A small shaft in a robot's wrist takes the twist drive from a belt pulley to a mitre gear. Distances run along the shaft from the gears' crossing point.

- Mitre gear: 8 mm bore, 3 mm key 8 mm long centred at 14.5 mm, its back shimmed against the first bearing at 20 mm.
- Two 8 × 16 × 5 ball bearings, at 20 to 25 and 46 to 51 mm, with a loose spacer between. Both go on from the gear's end, and only their inner rings may be touched.
- Lip seal for a 10 mm shaft, at 53 to 57 mm, with grease on the bearing side.
- Pulley: 8 mm bore, 58.5 to 73 mm, same key centred at 65.75 mm.
- Speed 5,000 rpm; torque about 0.7 N m at peak.
- Numbers: 400 a year.

Torque hardly matters here. Even the 6.2 mm core left under a keyway sees only 16 × 700 / (π × 6.2³) = 15 MPa. The fits and the seal decide the shaft.

Its one collar, 10 mm across from 51 to 58.5 mm, does three jobs. It stops the second bearing on the inner ring alone, it carries the seal's lip, and it gives the pulley a shoulder. At 5,000 rpm the lip rubs at 2.6 m/s and would groove soft steel. I therefore choose C45, which takes induction hardening, and grind the collar afterwards together with the bearings' seat. If that seat ran square into the collar at 51 mm, the wheel would leave a radius there that can hold the bearing off. It therefore ends in an undercut, 1 mm wide and 0.2 mm deep, and the bearing still sits on 4 of its 5 mm.

That seat is 8.008 mm for a light press. The ends are 7.98 mm, so gear and pulley slide on, and the bearings pass the gear's end without force. The shaft is turned from 12 mm bar, 65 mm long, with two keyways 1.8 mm deep.

The seal's lip comes onto the collar over its pulley end. The chamfer there is only 0.3 mm and starts at 9.4 mm, where a lip for a 10 mm shaft wants a lead-in from about 8.5 mm and may otherwise fold back. So deep a taper would leave the pulley no shoulder. I therefore keep the small chamfer, and the shaft goes in with a fitting sleeve on its pulley end, pushed up to the collar and tapered from 8.5 to 10 mm over 3 mm, which is then taken off.

The model, in build123d:

```python
"""Cross shaft."""

import math
from collections import namedtuple
from build123d import *

HERE = Location()
LEAD_IN = 0.5
PITCH = {3: 0.5, 4: 0.7, 5: 0.8, 6: 1, 8: 1.25, 10: 1.5, 12: 1.75, 16: 2, 18: 1, 25: 1.5}
TAP_DRILL = {3: 2.5, 4: 3.3, 5: 4.2, 6: 5, 8: 6.8, 10: 8.5, 12: 10.2, 16: 14, 18: 17, 25: 23.5}
KEY_HEIGHT = {3: 1.2, 5: 2, 6: 2.5}  # how far a parallel key stands out of its shaft, DIN 6885
WAY = {"+X": Vector(1, 0, 0), "-X": Vector(-1, 0, 0), "+Y": Vector(0, 1, 0), "-Y": Vector(0, -1, 0), "+Z": Vector(0, 0, 1), "-Z": Vector(0, 0, -1)}


def spot(side, level, u=0, v=0):
    return Vector({"X": (level, u, v), "Y": (u, level, v), "Z": (u, v, level)}[side[1]])


def seat(side, level, u=0, v=0, spin=0):
    """The place of a part whose z axis stands out of that face."""
    return Plane(spot(side, level, u, v), x_dir=spot(side, 0, 1, 0), z_dir=WAY[side]).location * Rot(0, 0, spin)


def rect(u0, u1, v0, v1, r=0):
    return [(u0, v0, r), (u1, v0, r), (u1, v1, r), (u0, v1, r)]


def centred(size, centre, r=0):
    return rect(centre[0] - size[0] / 2, centre[0] + size[0] / 2, centre[1] - size[1] / 2, centre[1] + size[1] / 2, r)


def bends_of(corners):
    """Each corner (u, v, radius) with the directions that enter and leave it, and its angle."""
    points = [Vector(c[0], c[1]) for c in corners]
    for k, corner in enumerate(corners):
        into, out = (points[k] - points[k - 1]).normalized(), (points[(k + 1) % len(points)] - points[k]).normalized()
        yield points[k], corner[2] if len(corner) > 2 else 0, into, out, math.atan2(into.cross(out).Z, into.dot(out))


def outline(corners, side="+Z", level=0):
    """The face inside a polygon with rounded corners."""
    def place(p):
        return spot(side, level, p.X, p.Y)

    turns = []
    for point, r, into, out, angle in bends_of(corners):
        cut_back = r * math.tan(abs(angle) / 2)
        crest = point + (out - into).normalized() * (r / math.cos(angle / 2) - r) if r else point
        turns.append((point - into * cut_back, crest, point + out * cut_back))
    edges = []
    for (start, crest, end), following in zip(turns, turns[1:] + turns[:1]):
        if (end - start).length > 1e-6:
            edges.append(Edge.make_three_point_arc(place(start), place(crest), place(end)))
        if (following[0] - end).length > 1e-5:
            edges.append(Edge.make_line(place(end), place(following[0])))
    return Face(Wire(edges))


def turned(profile, axis="Z", centre=(0, 0)):
    """A profile of (radius, level, corner radius) revolved about an axis of the piece."""
    solid = Solid.revolve(outline(profile, "+Y"), 360, Axis.Z)
    return solid.moved(seat("+" + axis, 0, *centre))


def stepped(start, *steps):
    """The (radius, level) line of a shaft or bore from its (diameter, end) steps."""
    line = []
    for d, end in steps:
        line += [(d / 2, start), (d / 2, end)]
        start = end
    return line


def sleeve(outside, inside=None, edge=0, sharp=()):
    """The closed profile between an outer and an inner line, with its square outer corners chamfered."""
    loop = outside + (inside or [(0, outside[0][1]), (0, outside[-1][1])])[::-1]
    profile = []
    for k, (point, _, into, out, angle) in enumerate(bends_of(loop)):
        size = min(edge, *(math.dist(loop[k][:2], loop[j % len(loop)][:2]) / 3 for j in (k - 1, k + 1)))
        if size > 0.05 and point.X and angle > 1.5 and loop[k] not in sharp:
            profile += [tuple(point - into * size)[:2], tuple(point + out * size)[:2]]
        else:
            profile.append(loop[k])
    return profile


Cut = namedtuple("Cut", "kind name side level at d depth over more frame", defaults=[HERE])


def pocketed(name, side, level, corners, depth, over=0):
    return Cut("pocket", name, side, level, corners, 0, depth, over, None)


def mouths(cut):
    """The place of each hole on its face."""
    return [cut.frame * seat(cut.side, cut.level, *point) for point in cut.at]


def drill_depth(cut):
    """How deep the drill's full diameter goes under a blind thread or reamed hole."""
    return cut.depth + (3 * PITCH[cut.d] if cut.kind == "tap" else 1.5 * (cut.kind == "ream"))


def removed(cut):
    if cut.kind in ("face", "pocket"):
        floor = outline(cut.at, cut.side, cut.level).translate(WAY[cut.side] * -cut.depth)
        return [Solid.extrude(floor, WAY[cut.side] * (cut.depth + cut.over))]
    r = cut.d / 2
    profile = [(0, cut.over), (r, cut.over), (r, -cut.depth), (0, -cut.depth)]
    if cut.kind == "seat":
        profile = [(0, 0), (r + LEAD_IN, 0), (r, -LEAD_IN), *profile[2:]]
    elif cut.kind == "lead-in":
        profile[1] = (r + LEAD_IN, 0)
    elif cut.kind == "mark":
        profile[3:] = [(r - 0.1, -cut.depth), (0, -cut.depth - (r - 0.1) * math.tan(math.radians(31)))]
    elif cut.kind == "drill" and not cut.more:
        profile[3] = (0, -cut.depth - r * math.tan(math.radians(20)))
    elif cut.kind in ("tap", "ream") and not cut.more:
        pilot = (TAP_DRILL[cut.d] if cut.kind == "tap" else cut.d - 0.2) / 2
        profile[3:] = [(pilot, -cut.depth), (pilot, -drill_depth(cut)), (0, -drill_depth(cut) - pilot * math.tan(math.radians(20)))]
    tool = turned(profile)
    return [tool.moved(place) for place in mouths(cut)]


def machine(cuts):
    """Takes the machined features out of the part that is being built."""
    if cuts:
        add([solid for cut in cuts for solid in removed(cut)], mode=Mode.SUBTRACT)


Servo = namedtuple("Servo", "frame length plate cap pilot pilot_h circle screw screws shaft shaft_l key sockets socket_d socket_l outlet")
WRIST_SERVO = Servo(40, 102, 5, 18, 30, 2.5, 46, 4, 2, 8, 23, 3, (-46, -63), (11, 9), 5, -90)
SMALL_SHAFT, SMALL_KEY, SMALL_KEY_LENGTH = WRIST_SERVO.shaft, WRIST_SERVO.key, 8  # all hubs of the wrist have the bore and keyway of its servos
MITRE_BACK = 20
MITRE_KEY_Z = 14.5


def small_keyway(middle):
    return pocketed("keyway", "+X", SMALL_SHAFT / 2, centred((SMALL_KEY, SMALL_KEY_LENGTH), (0, middle), SMALL_KEY / 2), SMALL_KEY - KEY_HEIGHT[SMALL_KEY], 0.5)


PULLEY_FLANGE = 1
Pulley = namedtuple("Pulley", "teeth bore width hub_d hub key screw")  # a hub without a key is a clamp
WRIST_PULLEY = Pulley(25, SMALL_SHAFT, 7.5, 18, 5, SMALL_KEY, 3)
PULLEY_Y = 64.5
PULLEY_SEAT = (PULLEY_Y - PULLEY_FLANGE - WRIST_PULLEY.hub, PULLEY_Y + WRIST_PULLEY.width + PULLEY_FLANGE)
PULLEY_KEY_Y = sum(PULLEY_SEAT) / 2
TRUNNION_END = 57
CROSS_COLLAR_D = 10  # the seal's lip comes onto it over a fitting sleeve
CROSS_SEAL_WIDTH = 4
CROSS_LIP_Y = TRUNNION_END - CROSS_SEAL_WIDTH - 2
CROSS_SEAT_D = SMALL_SHAFT + 0.008
UNDERCUT_WIDTH, UNDERCUT_DEPTH = 1, 0.2  # where the grinding wheel runs out, beside the collar
CROSS_SHAFT_CUTS = [small_keyway(MITRE_KEY_Z), small_keyway(PULLEY_KEY_Y)]


def cross_shaft_profile(stock=0):
    """With that much for grinding on the diameters of the bearings' seat and the collar."""
    return sleeve(stepped(8, (SMALL_SHAFT - 0.02, MITRE_BACK), (CROSS_SEAT_D + stock, CROSS_LIP_Y - UNDERCUT_WIDTH), (CROSS_SEAT_D - 2 * UNDERCUT_DEPTH, CROSS_LIP_Y), (CROSS_COLLAR_D + stock, PULLEY_SEAT[0]), (SMALL_SHAFT - 0.02, PULLEY_SEAT[1])),
                  edge=0.3, sharp=[((CROSS_SEAT_D + stock) / 2, MITRE_BACK)])


profile = cross_shaft_profile()
cuts = CROSS_SHAFT_CUTS

with BuildPart() as part:
    revolve(outline(profile, "+Y"), Axis.Z)
    machine(cuts)

result = part.part
```
